- Covers a box of sonar electronics on a boat's deck, and is taken off for service.
- Datum: centre of the box's rim.
- Rim: flat, 434 × 254 mm outside with 39.5 mm corners, 6.35 mm thick. It has eight M5 threads: at 211 mm fore and aft with 58.75 mm to each side, and at 103.75 mm fore and aft with 121 mm to each side.
- Seal: a foam strip 5.5 mm wide and 4.76 mm high, in a groove 3.2 mm deep inside the screws. Pressed flush, it pushes back with about 0.035 MPa.
- IP65, salt spray, sun.
- Two boxes on each of 12 boats: 24 a year.

Because the groove sets the foam's squeeze, the lid can be a plain flat sheet that seats on the rim. What matters is how far it bows between screws.

The widest gap along a side is 207.5 mm. The foam pushes up with 0.035 × 5.5 = 0.19 N/mm. Taken as a simple beam 40 mm wide, a 3.04 mm sheet rises 0.7 mm in the middle. The foam is squeezed by 1.56 mm at the screws, so about 0.85 mm, or 18 %, remains at the worst place.

The outline matches the rim, and the eight holes are 5.5 mm. They lie outside the seal, so water that gets past a screw stays outside the box. I choose 5052-H32 for the salt; the blank is cut in one go and needs no bending.

CAD program (build123d, mm):

```python
"""Sonar box lid."""

import math
from build123d import *

SHEET = 3.04
SIDES = (-1, 1)
CLEAR = {3: 3.4, 4: 4.5, 5: 5.5, 6: 6.6, 8: 9}  # clearance holes


def cos(angle):
    return math.cos(math.radians(angle))


def corners(x, y):
    return [(i * x, j * y) for i in SIDES for j in SIDES]


LID_LIP = 9.5
RIM_SCREW = 3.5
BOX = {  # glands: on the front (-1) or aft (1) wall, and how many pitches from its middle
    "control": {"size": (270, 390), "high": 170, "cut": 40, "radius": 21, "feet": corners(75, 212), "posts": corners(95, 143),
                "glands": [(1, k) for k in range(-3, 4)]},
    "power": {"size": (400, 450), "high": 212, "cut": 0, "radius": 30, "feet": corners(217, 172), "posts": corners(162, 187),
              "glands": [(-1, -1), (-1, 1), (-1, 2), (-1, 3), *((1, k) for k in range(-1, 4)), (1, -2)]},
    "sonar": {"size": (415, 235), "high": 237, "cut": 0, "radius": 30, "feet": corners(224, 61), "posts": corners(172, 82),
              "glands": [(-1, k) for k in (-1, 0, 1)]},
}


def box_plan(kind, inset=0):
    box = BOX[kind]
    with BuildSketch() as plan:
        Rectangle(*[size - 2 * inset for size in box["size"]])
        if box["cut"]:
            chamfer(plan.vertices(), box["cut"] - 2 * inset * (1 - cos(45)))
        fillet(plan.vertices(), max(box["radius"] - inset, 5))
    return plan.sketch


def lid_screws(kind):
    length, width = BOX[kind]["size"]
    return corners(length / 2 + RIM_SCREW, width / 4) + corners(length / 4, width / 2 + RIM_SCREW)


kind = "sonar"

with BuildPart() as lid:
    with BuildSketch():
        add(box_plan(kind, -LID_LIP))
        with Locations(*lid_screws(kind)):
            Circle(CLEAR[5] / 2, mode=Mode.SUBTRACT)
    extrude(amount=SHEET)

result = lid.part
```
